- Ties the front and rear propeller guards together at a quadcopter's side.
- Datum: midway between two guard posts, on top of the lower guards; x outward.
- Posts: 6 mm hexagon bar, 24.5 long, at (0, ±9.5), with flats facing front and rear. Their end screws take 0.15 N m, and the posts must not turn meanwhile.
- Guards 1.5 thick lie under and over the posts. Their 12 mm round ends leave 7 mm between them, and their 10 mm strips run outward at 45°. The posts must clamp them, not this part.
- In a bump the posts are pressed toward each other with up to 270 N.
- Blades sweep a radius of 76 about (-36.5, ±92.5), about 17 above the datum.
- 400 a year.

The block slips over both posts and follows the guards' line, with a short 45° wing at each end. It is sintered in PA12 with its bores upright, since hexagonal bores and a side pocket would be slow to machine.

The bores are 6.4 mm across flats, close enough to hold the posts while their screws are tightened. The body is 24.2 high, 0.15 short at each face, so the posts clamp the guards.

Keys 6.2 mm wide reach through the guards' 1.5 mm at top and bottom, between their round ends. They leave 0.4 a side and stop the ends from closing up.

A pocket from the fuselage side saves mass. The outer wall left beside it is 4.5 mm thick and 20.5 high, and its middle lies 4.75 mm off the posts' line. If that wall alone took the 270 N, it would see 3 MPa of pressure and 19 of bending, where PA12 yields near 45. The wings stay about 7 mm outside the blades' circle.

The model, in build123d:

```python
"""Waist block. Joins the front and rear guards of both tiers; z = 0 is the top of the lower guard."""

import math
from build123d import *

MOTOR_Y = 92.5
ARM_T = 4
PLATE_T = 3
BUMPER_T = 2
GUARD_T = 1.5  # in aluminium, as stiff in its plane as 2 mm of carbon
FOOT_H = 29
ROOM_H = 28
Z_ARM = FOOT_H
Z_PLATE = Z_ARM + ARM_T
Z_FLOOR = Z_PLATE + PLATE_T
Z_GUARD = Z_FLOOR + BUMPER_T
Z_POST = Z_GUARD + GUARD_T
Z_DECK = Z_FLOOR + ROOM_H
WALL, PLAY, LEAD_IN = 2, 0.3, 0.4  # PLAY outlasts the scatter of sintered nylon
STRIP_W = 10
POST_DY = 83
WAIST_Y = MOTOR_Y - POST_DY
SMALL_EYE_D = 12
PILLAR_AF = 6
JAW_PLAY = 0.2
JAW_SLACK = 0.4
WAIST_L = Z_DECK - Z_POST
WAIST_WING = 6.5


def at(points, z):
    return [(x, y, z) for x, y in points]


def mirrored(half):
    """A closed outline from its right half, which runs toward +y."""
    return half + [(-x, y) for x, y in reversed(half)]


def strip_outline(line):
    """A strip STRIP_W wide along a bent line, with mitred corners."""
    points = [Vector(p) for p in line]
    ways = [(b - a).normalized() for a, b in zip(points, points[1:])]
    left, right = [], []
    for point, before, after in zip(points, ways[:1] + ways, ways + ways[-1:]):
        across = Vector(-before.Y - after.Y, before.X + after.X) * (STRIP_W / 2 / (1 + before.dot(after)))
        left.append(point + across)
        right.append(point - across)
    return [(p.X, p.Y) for p in right + left[::-1]]


def jaw_room(depth, slack=JAW_SLACK, lead_in=2 * LEAD_IN):
    """The room of a standoff whose flats face along y, from a mouth on z = 0 downward."""
    def outline(grow):
        half = PILLAR_AF / 2 + JAW_PLAY + grow
        side = half * math.tan(math.radians(30))
        return mirrored([(side + slack, -half), (2 * side + slack, 0), (side + slack, half)])

    with BuildPart() as room:
        for z, grow in [(0, lead_in)] * bool(lead_in) + [(-lead_in, 0), (-depth, 0)]:
            with BuildSketch(Plane.XY.offset(z)):
                Polygon(*outline(grow), align=None)
        loft(ruled=True)
    return room.part


lobes = [(0, -WAIST_Y), (0, WAIST_Y)]
with BuildPart() as waist:
    with BuildSketch(Plane.XY.offset(PLAY / 2)) as plan:
        Polygon(*strip_outline([(WAIST_WING, -WAIST_Y - WAIST_WING), *lobes, (WAIST_WING, WAIST_Y + WAIST_WING)]), align=None)
        with Locations((STRIP_W / 2, 0)):
            Rectangle(4, 2 * WAIST_Y)
        fillet(plan.vertices(), 1)
    extrude(amount=WAIST_L - PLAY)
    with BuildSketch(Plane.XY.offset(WALL)):  # hollow toward the fuselage
        with Locations((-STRIP_W / 2, 0)):
            RectangleRounded(STRIP_W + 5, WAIST_Y, 3)
    extrude(amount=WAIST_L - 2 * WALL, mode=Mode.SUBTRACT)
    with BuildSketch(Plane.XY.offset(-GUARD_T)):  # keys between the guards' eyes
        with Locations((1, 0)):
            Rectangle(STRIP_W + 1, 2 * (WAIST_Y - SMALL_EYE_D / 2 - 0.4))
    extrude(amount=GUARD_T + 1.5)
    with BuildSketch(Plane.XY.offset(WAIST_L + GUARD_T)):
        with Locations((1, 0)):
            Rectangle(STRIP_W + 1, 2 * (WAIST_Y - SMALL_EYE_D / 2 - 0.4))
    extrude(amount=-GUARD_T - 1.5)
    with Locations(*at(lobes, WAIST_L - PLAY / 2)):
        add(jaw_room(WAIST_L, slack=0, lead_in=LEAD_IN), mode=Mode.SUBTRACT)  # keeps the standoffs from turning

result = waist.part
```
